On top of a palletizing robot's turret, a greased gear room has to be closed round a cable tube. The tube stands still while the turret and this part turn about it, 180° each way at up to 85°/s. From the turret's flat deck: the tube is 80 mm thick and ends 7 mm above it. A ball bearing's outer ring, 125 mm across, sits in the deck's bore with its top 3 mm below, and must be kept from rising; its inner ring turns at another speed and mustn't be touched. The cables leave the tube in a rubber grommet for a 70 mm hole, 72 mm across when free and 16 mm long, that must turn with the turret. Grease fittings stand 125 mm from the axis. The hall is dusty, and we need 60 a year.

Three jobs share one axis here: hold the bearing, seal the tube and grip the cables. One turned C45 piece does all three.

Below, a spigot 3 mm long fits the bearing's own bore and presses on the outer ring only, since its inside is cut back to 116 mm. Above it lies a 100 mm seat for a standard 80 x 100 x 10 lip seal on the tube. Spigot and seal seat are turned in one chucking, so the lip runs true.

The seat's roof is 9 mm above the deck, which clears the tube's end by 2 mm. From there a collar with a 70 mm bore rises to 26 mm and holds the grommet.

The flange is 170 mm across and 12 mm thick, well inside the grease fittings. Six M6 screws with sunk heads hold it on a 150 mm circle.

The part in OpenSCAD (millimetres):

```openscad
// Gear cover.

$fn = 240;

SLIP = 0.05;
TUBE_BORE = 70;
SLEEVE_BEARING_D = 125;
GEAR_COVER_D = 170;
GEAR_COVER_T = 12;
GEAR_COVER_SPIGOT = 3;
GEAR_COVER_CIRCLE = 75;
TUBE_SEAL_D = 100;
SCREW_COUNT = 6;
SCREW_CLEARANCE_D = 6.6;  // M6
SCREW_HEAD_D = 10;
CAP_SINK = 7;
TUBE_SEAL_T = 10;
COLLAR_R = 54;            // holds the harness on the turret
COLLAR_H = 26;
eps = 0.01;

// [radius, height, chamfer]
GEAR_COVER_SECTION = [
    [COLLAR_R, GEAR_COVER_T],
    [COLLAR_R, COLLAR_H, 1],
    [TUBE_BORE / 2, COLLAR_H, 1],
    [TUBE_BORE / 2, TUBE_SEAL_T - 1],
    [TUBE_SEAL_D / 2, TUBE_SEAL_T - 1],
    [TUBE_SEAL_D / 2, -1, 0.5],
    [58, -1],
    [58, -GEAR_COVER_SPIGOT, 0.4],
    [SLEEVE_BEARING_D / 2 - SLIP, -GEAR_COVER_SPIGOT, 0.5],
    [SLEEVE_BEARING_D / 2 - SLIP, 0],
    [GEAR_COVER_D / 2, 0, 0.4],
    [GEAR_COVER_D / 2, GEAR_COVER_T, 1]
];

function xy(p) = [p[0], p[1]];
function toward(a, b, d) = a + d * (b - a) / norm(b - a);

// A half section whose third numbers, chamfers, are worked in.
function broken(section) =
    let (n = len(section))
    [for (k = [0 : n - 1])
        let (node = section[k],
             at = xy(node),
             before = xy(section[(k + n - 1) % n]),
             after = xy(section[(k + 1) % n]))
        each len(node) > 2
            ? [toward(at, before, node[2]), toward(at, after, node[2])]
            : [at]];

// Screw clearance with a sunk head, going down from its mouth.
module clearance(depth, sunk) {
    translate([0, 0, -depth - eps])
        cylinder(d = SCREW_CLEARANCE_D, h = depth + 2 * eps);
    translate([0, 0, -sunk])
        cylinder(d = SCREW_HEAD_D + 1, h = sunk + eps);
}

module gear_cover() {
    difference() {
        rotate_extrude()
            polygon(broken(GEAR_COVER_SECTION));

        for (k = [0 : SCREW_COUNT - 1])
            rotate([0, 0, 360 * k / SCREW_COUNT])
                translate([GEAR_COVER_CIRCLE, 0, GEAR_COVER_T])
                    clearance(GEAR_COVER_T, CAP_SINK);
    }
}

gear_cover();
```
